- Job: a pivot between a hydraulic ram's yoke and the crank cheek of a lifting arm, one on each side of the jack.
- Measured outward from the yoke leg's inner face: leg 0 to 10 mm, gap to 11 mm, cheek 11 to 19 mm. Both bores are 18 mm.
- Inside the leg, 3.5 mm is free before the oil tank. Outside the cheek, 6 mm is free before the frame rail.
- The pin goes in from the inside and must come out for service.
- Load: 9.5 kN across the pin at relief pressure, while the cheek turns about 64°.
- Greased, in a dirty workshop.
- Quantity: 4,000 a year.

Space at both ends decides the shape. A bolt head or nut won't fit, so the pin has a thin head, 22 × 1.5 mm, on the tank side and a snap ring on the rail side. The ring's groove is 17 mm in diameter and 1.3 mm wide, with 2 mm of pin beyond it. The end stands 4.3 mm out of the cheek, inside the 6 mm allowed.

The shank is 17.9 mm in diameter, which gives 0.1 mm of play, and 20 mm long to the groove, which gives 1 mm of end play over the 19 mm stack. Shear is 9,500 / 252 = 38 MPa. The two plates' centres are 10 mm apart; even if one plate took the whole 95 N m, bending would be about 170 MPa. I use 42CrMo4, turned and parted off the bar, then zinc plated. The ends have 0.5 mm chamfers.

The model, in OpenSCAD:

```openscad
// Crank pin.

$fn = 96;

FIT = 0.1;
SIDE_PLAY = 0.5;
PLATE = 8;
CRANK_D = 18;
BEAM_W = 90;
YOKE_Y = 34;
CRANK_HEAD = [22, 1.5];
PIN_TIP = 2;
CHAMFER = 0.5;

YOKE_GRIP = BEAM_W / 2 + PLATE - YOKE_Y + 2 * SIDE_PLAY;

// DIN 471: groove, thickness
root = 17;
ring = 1.2;

// A headed pin with a groove for its ring.
module make_pin(head, d, grip, neck) {
    tip = grip + neck[1];
    top = tip + PIN_TIP;

    rotate_extrude()
        polygon([
            [0, -head[1]],
            [head[0] / 2 - CHAMFER, -head[1]],
            [head[0] / 2, -head[1] + CHAMFER],
            [head[0] / 2, 0],
            [d / 2, 0],
            [d / 2, grip],
            [neck[0] / 2, grip],
            [neck[0] / 2, tip],
            [d / 2, tip],
            [d / 2, top - CHAMFER],
            [d / 2 - CHAMFER, top],
            [0, top]
        ]);
}

make_pin(CRANK_HEAD, CRANK_D - FIT, YOKE_GRIP, [root, ring + FIT]);
```
